In a 10 kg robot arm on a machine tending cart, this piece joins the elbow to the first wrist joint. Each neighbour offers a round socket, 72.2 mm in bore and 25 deep; with the elbow socket's floor as datum, the wrist socket's floor lies 486.5 away on the same axis, and a 2.8 mm wire bundle and a 3 mm air hose pass through the middle. The elbow drive can put 204 N m of bending into it at its peak, the offset wrist adds up to 30 N m of twist, and its droop adds to the arm's error at the chuck; 100 a year are wanted.

Stiffness at low mass decides this piece, because the elbow and shoulder drives carry it. A 72 x 3 tube of 6061-T6 weighs 0.85 kg; the same tube in steel would weigh about 2.5 kg.

Under 204 N m the stress is 204,000 / 10,770 = 19 MPa, so strength is ample. A 10 kg load at the wrist's axis, 80 beyond the socket's mouth, bends the free length of 436.5 by about 0.13 mm at its end, and the axis itself droops by about 0.17 mm.

The tube is sawn to 486.5, which fills both sockets to their floors. At 72 its outside leaves 0.1 mm all round for adhesive, but stock tube can be a few tenths over size or out of round, and then it won't enter. Each end must therefore be skimmed to 72.0 at most over its lap of 25. Both laps must also be masked when the tube is painted orange, because paint would fill the gap and the bond would hold only as well as the paint does. With a lap of 25, the bond sees at most 204,000 / (π x 36² x 25) = 2 MPa from bending and 0.15 MPa from twist. Screws would need holes at the most heavily loaded sections, and bonding avoids them.

The 66 mm bore leaves plenty of room for the wires and hose.

CAD program (OpenSCAD, mm):

```openscad
// Forearm tube.

$fn = 96;

FOREARM = 600.5;
FORE_D = 72;
FORE_WALL = 3;
LAP = 25;
ELBOW_THROAT = 4;
MID_PORT_D = 110;
WRIST_PORT = 80;

BEND_PIVOT_Z = MID_PORT_D / 2 + ELBOW_THROAT;
FORE_TUBE_L = FOREARM - WRIST_PORT + LAP - BEND_PIVOT_Z;

module sleeve(bore, d, low, high) {
    translate([0, 0, low])
        linear_extrude(high - low)
            difference() {
                circle(d = d);
                circle(d = bore);
            }
}

sleeve(FORE_D - 2 * FORE_WALL, FORE_D, 0, FORE_TUBE_L);
```
